A floor robot is switched on by a button in its underside. Design the button that passes the finger's push up to a switch inside.

Take the ledge inside the floor as zero, up positive. Below the ledge is a round hole of 6.5 mm, which opens from −0.95 into a 45° dish; the underside is at −2.2 at its lowest, and slopes up toward the robot's front. Above the ledge is a bore of 7.8 mm, widening to 8.1 at +5.4, where it ends. Beyond that, keep within 9 mm diameter.

The switch's knob is 3.5 mm across, on the same axis. It hangs at +9.5 and moves up 0.25 mm at 1.6 N. The button must never hold it pressed at rest, must not fall out when the switch is above it, and must not reach down to the underside's lowest part, where it would catch on rugs. It drops in from above during assembly. 60,000 a year.

Dropped in from above, the button needs a collar wider than the hole. The collar is 7.6 mm across and 1 thick; it rests on the ledge and keeps the button captive. The shank below it is 6.2 across, with 0.15 clearance all round, and ends at −2.0, so the face stays 0.2 above the underside's lowest part. Its rim has a 0.3 chamfer.

Above the collar the push must travel another 8.5 mm to the knob. A solid post would sink and cool slowly, so a cross of two ribs, 1.2 thick and 7.4 long, does it. Its arms cross on the axis, so they meet the knob however the button turns. They end at +9.2, which leaves 0.3 free before the knob and 0.55 of movement in all.

ABS is enough for 1.6 N and gives a clean visible face. The ribs taper by 0.6° so that they leave the mould's core.

The model, in FreeCAD:

```python
"""Power button. Here z = 0 is the floor that the robot stands on; the ledge, the brief's zero, lies at z = 7.6."""

import math

import FreeCAD as App
import Part
from FreeCAD import Vector

DRAFT = 0.6
BELLY_Z = 5.4
BUTTON_D = 6.2
BUTTON_SKIRT_D = 7.6
BUTTON_SEAT = 7.6
BUTTON_PLAY = 0.3
SWITCH_H = 4.3
CONTACT_Z = 21.4


def turned(*profile):
    """A solid of revolution about z through points (radius, z)."""
    points = [Vector(r, 0, z) for r, z in profile]
    wire = Part.makePolygon(points + points[:1])
    return Part.Face(wire).revolve(Vector(0, 0, 0), Vector(0, 0, 1), 360)


face, top = BELLY_Z + 0.2, CONTACT_Z - SWITCH_H - BUTTON_PLAY
button = turned((0, face), (BUTTON_D / 2 - 0.3, face), (BUTTON_D / 2, face + 0.3), (BUTTON_D / 2, BUTTON_SEAT), (BUTTON_SKIRT_D / 2, BUTTON_SEAT),
                (BUTTON_SKIRT_D / 2, BUTTON_SEAT + 1), (0, BUTTON_SEAT + 1))

# a cross of ribs reaches up to the switch
base = BUTTON_SEAT + 1
height = top - base
inset = height * math.tan(math.radians(DRAFT))
reach = (BUTTON_SKIRT_D - 0.2) / 2
half = 1.2 / 2

# the draft rounds the inner corners of the cross into slender cones
core = Part.makeBox(2 * half, 2 * half, height, Vector(-half, -half, base))
corner = Part.makeCone(0, inset, height, Vector(-half, -half, base), Vector(0, 0, 1), 90)

# the wedge narrows along y, so it is stood upright
arm = Part.makeWedge(half, base, -half, -half + inset, half,
                     reach, top, half, half - inset, reach - inset)
arm = arm.rotated(Vector(0, 0, 0), Vector(1, 0, 0), 90)

arms = []
for angle in (0, 90, 180, 270):
    core = core.cut(corner.rotated(Vector(0, 0, 0), Vector(0, 0, 1), angle))
    arms.append(arm.rotated(Vector(0, 0, 0), Vector(0, 0, 1), angle))

result = button.multiFuse([core] + arms).removeSplitter()
Part.show(result)
```
